Two ropes turn a surgical instrument's shaft about its own axis. This piece is the drum they wind on, at the top of the shaft. Datum: z = 0 on the top face of the shaft's ball bearing.

- The shaft ends in a stainless spindle, 5 mm outside and 4 mm inside, up to z = 5.5. Other ropes run through it.
- The bearing's inner ring is 6.9 mm across, its outer ring 9 mm. The drum keeps the bearing on the spindle.
- The ropes are 0.6 mm thick and arrive at about z = 2 and z = 4.3, from opposite ways. Each ends in a 1.2 mm crimp.
- They must wind at a diameter of 8 mm, over ±260°.
- Torque: 0.38 N m.
- A fixed block starts at z = 6.2.
- Cleaned and sterilised with the instrument.
- 120 a year.

A round part 5.5 mm long with a true bore is lathe work. I turn it from 304 bar, which stands the cleaning and matches the spindle.

There is no room for a screw or key, so it is pressed on with 0.02 mm of interference. The spindle's 0.5 mm wall limits the pressure: if it yields at 215 MPa, 215 × 0.5 / 2.5 = 43 MPa remains. At a friction of 0.12 over 5.5 mm of length that still holds 1.1 N m, about three times the torque.

The lower end has a lip 6.8 mm across and 0.3 mm high, so it bears on the inner ring and clears the outer one. Above it a 10 mm flange keeps the lower rope from climbing off. The 8 mm barrel has 4.5 mm of length for the turns. Two 1.2 mm cross holes on opposite sides, at z = 2 and 4.3, take the crimps.

CAD program (build123d, mm):

```python
"""Roll drum. Pressed on the spindle's top, it holds the bearings on. The two roll ropes wrap it and are crimped in its holes.
Here z = 0 is the top of the shaft's tube, 13.5 below the brief's datum."""

from build123d import *

CUT = Mode.SUBTRACT
MIDDLE = [(0, 0)]
WAYS = {"+X": (1, 0, 0), "-X": (-1, 0, 0), "+Y": (0, 1, 0), "-Y": (0, -1, 0), "+Z": (0, 0, 1), "-Z": (0, 0, -1)}


def spot(axis, level, uv):
    """The point at level on an axis; uv are its other two coordinates, in the order x, y, z."""
    point = list(uv)
    point.insert("XYZ".index(axis[-1]), level)
    return Vector(point)


def discs(axis, span, d, spots=MIDDLE, mode=Mode.ADD):
    with Locations(*[Plane(spot(axis, sum(span) / 2, uv), z_dir=WAYS["+" + axis]) for uv in spots]):
        Cylinder(d / 2, abs(span[1] - span[0]), mode=mode)


def holes(axis, span, d, spots=MIDDLE):
    discs(axis, span, d, spots, CUT)


def turned(profile, mode=Mode.ADD):
    """A profile of (radius, z), revolved about z; a third number chamfers that corner."""
    points, section = [Vector(p[:2]) for p in profile], []
    for before, here, after, corner in zip(points[-1:] + points, points, points[1:] + points[:1], profile):
        section += [here + (other - here).normalized() * corner[2] for other in (before, after)] if len(corner) > 2 else [here]
    revolve(Plane.XZ * Face(Wire.make_polygon(section)), Axis.Z, mode=mode)


SHAFT_D = 8
BASE_Z = (150, 158)
ROLL_BEARING = (5, 9, 3)
THRUST_BEARING = (5, 10, 4)
PRESS = 0.02
DRUM_TOP = 163.5
COLLAR_T = 1.5
TUBE_TOP = BASE_Z[0] - THRUST_BEARING[2] - COLLAR_T
CRIMP_D = 1.2

bore, low, top = (ROLL_BEARING[0] - PRESS) / 2, BASE_Z[1] - TUBE_TOP, DRUM_TOP - TUBE_TOP
with BuildPart() as drum:
    turned([(bore, low), (3.4, low), (3.4, low + 0.3), (5, low + 0.3), (5, low + 1), (SHAFT_D / 2, low + 1), (SHAFT_D / 2, top, 0.3), (bore, top)])
    for span, z in (((0, 5), low + 2), ((-5, 0), top - 1.2)):
        holes("X", span, CRIMP_D, [(0, z)])

result = drum.part
```
